The motor of a wheel drive needs its driving gear: one per drive, 800 a year, running in grease at up to 9,250 rpm in both directions with 0.27 N m at starting.

Heights are from the motor's face. The shaft is 5 mm across, ends at 15 mm, and has a 1.5 mm cross hole at 7.9 mm. The gear drives three wheels of 40 teeth, module 0.6, 20°, shifted −0.2, whose axes stand 17.1 mm from the shaft. Their teeth lie between 11.35 and 15.35 mm. Motor and gear are fitted together from below, through a 13 mm bore. The motor's pilot rises to 2 mm.

A centre distance of 17.1 mm at module 0.6 means 57 teeth in the pair, so this gear has 17. They are shifted +0.2 to match the wheels, which makes the tips 11.6 mm across, and the gear passes the 13 mm bore.

At the tooth roots the wall over the shaft is only 2 mm, and a cross hole there would break into the teeth. I put the hole in a plain hub under them, 8.3 mm across and 4.5 mm long. The hub is smaller than the root circle, so the hob runs out over it freely. The pin's load is small: 0.27 N m over 5 mm is 54 N at each side of the shaft.

The teeth are 5 mm wide and start below the wheels, covering 3.8 mm of them. 16MnCr5 is turned, drilled, hobbed and case-hardened, and the bore is ground last, to 5.01 mm, a slip fit.

The model, in build123d:

```python
"""Sun. z = 0 is the underside of its teeth, 10.15 above the motor's face."""

import math
from build123d import *

MODULE = 0.6
PRESSURE_ANGLE = 20
SUN_TEETH = 17
SUN_SHIFT = 0.2
THINNING = 0.04  # off each tooth, half the backlash of a mesh
TOOTH_CHAMFER = 0.25  # the tooth ends fall by this from root to tip
LEAD_IN = 0.3
EDGE_BREAK = 0.2
SHAFT_D = 5
SUN_W, SUN_PLAY = 5, 0.01
SUN_HUB_D, SUN_HUB_H = 8.3, 4.5  # under the teeth, cross-pinned to the shaft
PIN_D = 1.5


def polar(radius, angle):
    return radius * math.cos(math.radians(angle)), radius * math.sin(math.radians(angle))


def tip_r(teeth, shift):
    return MODULE * (teeth / 2 + 1 + shift)


def root_r(teeth, shift):
    return MODULE * (teeth / 2 - 1.25 + shift)


def flank(teeth, shift, inner, outer, thinning):
    """Points (radius, half the tooth's angle) up an involute flank; below the base circle it runs radially."""
    alpha = math.radians(PRESSURE_ANGLE)
    base = MODULE * teeth / 2 * math.cos(alpha)
    at_base = (math.pi / 2 + 2 * shift * math.tan(alpha) - thinning / MODULE) / teeth + math.tan(alpha) - alpha
    first, last = (math.sqrt(max((radius / base) ** 2 - 1, 0)) for radius in (inner, outer))
    rolls = [first + (last - first) * k / 5 for k in range(6)]
    points = [(base * math.hypot(1, roll), math.degrees(at_base - roll + math.atan(roll))) for roll in rolls]
    return [(inner, points[0][1]), *points] if inner < base else points


def gear_sketch(teeth, side, phase=0):
    """A toothed outline with that flank, and with a tooth at the phase angle."""
    (inner, foot), (outer, _) = side[0], side[-1]
    radial = side[1][1] == foot
    with BuildSketch() as outline:
        with BuildLine():
            for k in range(teeth):
                middle, pitch = phase + k * 360 / teeth, 360 / teeth
                rise, fall = ([polar(radius, middle + way * half) for radius, half in side] for way in (-1, 1))
                for points in (rise, fall):
                    if radial:
                        Line(*points[:2])
                    Spline(*points[1:] if radial else points)
                ThreePointArc(rise[-1], polar(outer, middle), fall[-1])
                ThreePointArc(fall[0], polar(inner, middle + pitch / 2), polar(inner, middle + pitch - foot))
        make_face()
    return outline.sketch


def spur_sketch(teeth, shift):
    """Teeth that stand a little beyond the blank, which gives them their tips."""
    return gear_sketch(teeth, flank(teeth, shift, root_r(teeth, shift), tip_r(teeth, shift) + 0.05, THINNING))


def section_sketch(points):
    """Half a section through the axis, from points (radius, z)."""
    with BuildSketch(Plane.XZ) as section:
        with BuildLine():
            Polyline(*points, close=True)
        make_face()
    return section.sketch


def rim_profile(teeth, shift, width):
    """The rim of a spur gear's turned blank, with chamfered tooth ends."""
    heel, tip = root_r(teeth, shift) - 0.05, tip_r(teeth, shift)
    return [(heel, 0), (tip, TOOTH_CHAMFER), (tip, width - TOOTH_CHAMFER), (heel, width)]


bore, hub = (SHAFT_D + SUN_PLAY) / 2, SUN_HUB_D / 2
blank = section_sketch([
    (bore, LEAD_IN - SUN_HUB_H), (bore + LEAD_IN, -SUN_HUB_H), (hub - EDGE_BREAK, -SUN_HUB_H), (hub, EDGE_BREAK - SUN_HUB_H),
    (hub, 0), *rim_profile(SUN_TEETH, SUN_SHIFT, SUN_W), (bore, SUN_W)])
teeth = spur_sketch(SUN_TEETH, SUN_SHIFT)
with BuildPart() as sun:
    revolve(blank, Axis.Z)
    extrude(teeth, SUN_W + SUN_HUB_H, both=True, mode=Mode.INTERSECT)
    with Locations((0, 0, -SUN_HUB_H / 2)):
        Cylinder(PIN_D / 2, SUN_HUB_D + 1, rotation=(0, 90, 0), mode=Mode.SUBTRACT)

result = sun.part
```
